Two hydraulic cylinders pull and push on a hanging steel column, and one bracket should take both. Datum: the column's axis. The column with its doubler is 169 mm in diameter at your height, from the x direction through y and on to 135°. The doubler is stainless steel and can be welded. Above the bracket, a cylinder eye sits at x 0, y 115; below it, another at x 105, y 105. Each eye is held between two 6 mm stainless lugs, 36 mm apart in x, whose feet are 60 mm long in y and stand on your faces. Each cylinder can give 6,430 N when a cow kicks the arm. The lower one leans up to 18° off plumb; the upper one slopes about 49° down toward the column. Washed daily. 1,000 a year.

Both pairs of lugs stand on flat faces back to back, so one level plate does the work of two brackets. The lower eye decides its thickness. It is 148 mm from the axis, 64 beyond the doubler, so 6,430 N bends the root with 412 N m. In 15 mm plate, counting 120 mm of width, that is 412,000 / 4,500 = 92 N/mm². In 10 mm it would be 206, about the yield of 304 stainless.

The plate is laser-cut in 304 with a round bite of 169 mm, which fits the doubler for a weld above and below. It runs from x -38 to 135 and out to y 150, so every lug's foot has at least 5 mm to the plate's outer edges for its weld. The corner that carries nothing is cut off at a slant.

CAD program (build123d, mm):

```python
"""Cylinder bracket."""

import math
from build123d import *

MIDDLE = [(0, 0)]
COLUMN_D = 159
BRACKET_Z, BRACKET_T = -515, 15
DOUBLER_T = 5
LUG_T = 6
LUG_H = 35
LUG_W = 60
EYE_W = 36
SWING_EYE = (0, 115, BRACKET_Z + BRACKET_T + LUG_H)
LIFT_BASE = (105, 105, BRACKET_Z - LUG_H)


def outline(points, closed=True):
    """A wire through points; a corner given as (u, v, radius) is rounded."""
    return rounded([Vector(p[0], p[1]) for p in points], [p[2] if len(p) > 2 else 0 for p in points], closed)


def rounded(corners, radii, closed):
    stops = []
    for k, (corner, radius) in enumerate(zip(corners, radii)):
        if not radius:
            stops.append((corner, None, corner))
            continue
        back, on = (corners[k - 1] - corner).normalized(), (corners[(k + 1) % len(corners)] - corner).normalized()
        half = math.acos(back.dot(on)) / 2
        reach, crown = radius / math.tan(half), radius / math.sin(half) - radius
        stops.append((corner + back * reach, corner + (back + on).normalized() * crown, corner + on * reach))
    edges = []
    for k, (first, crown, last) in enumerate(stops):
        if crown is not None:
            edges.append(Edge.make_three_point_arc(first, crown, last))
        following = stops[(k + 1) % len(stops)][0]
        if (closed or k + 1 < len(stops)) and (following - last).length > 1e-6:
            edges.append(Edge.make_line(last, following))
    return Wire(edges)


def plate(plane, points, thickness, mode=Mode.ADD):
    """An outline on a plane, extruded along its normal."""
    with BuildSketch(plane) as sketch:
        add(Face(outline(points)))
    extrude(sketch.sketch, amount=abs(thickness), dir=plane.z_dir * math.copysign(1, thickness), mode=mode)


def bosses(plane, spots, d, height, mode=Mode.ADD):
    with BuildSketch(plane) as sketch:
        with Locations(*spots):
            Circle(d / 2)
    extrude(sketch.sketch, amount=height, mode=mode)


def holes(plane, spots, d, depth):
    bosses(plane, spots, d, depth, Mode.SUBTRACT)


with BuildPart() as piece:
    x, y = LIFT_BASE[0] + EYE_W / 2 + 2 * LUG_T, SWING_EYE[1] + LUG_W / 2 + 5
    plate(Plane.XY, [(-38, 0), (COLUMN_D / 2 - 8, 0), (x, 65, 10), (x, y, 10), (-38, y, 10)], BRACKET_T)
    holes(Plane.XY, MIDDLE, COLUMN_D + 2 * DOUBLER_T, BRACKET_T)

result = piece.part
```
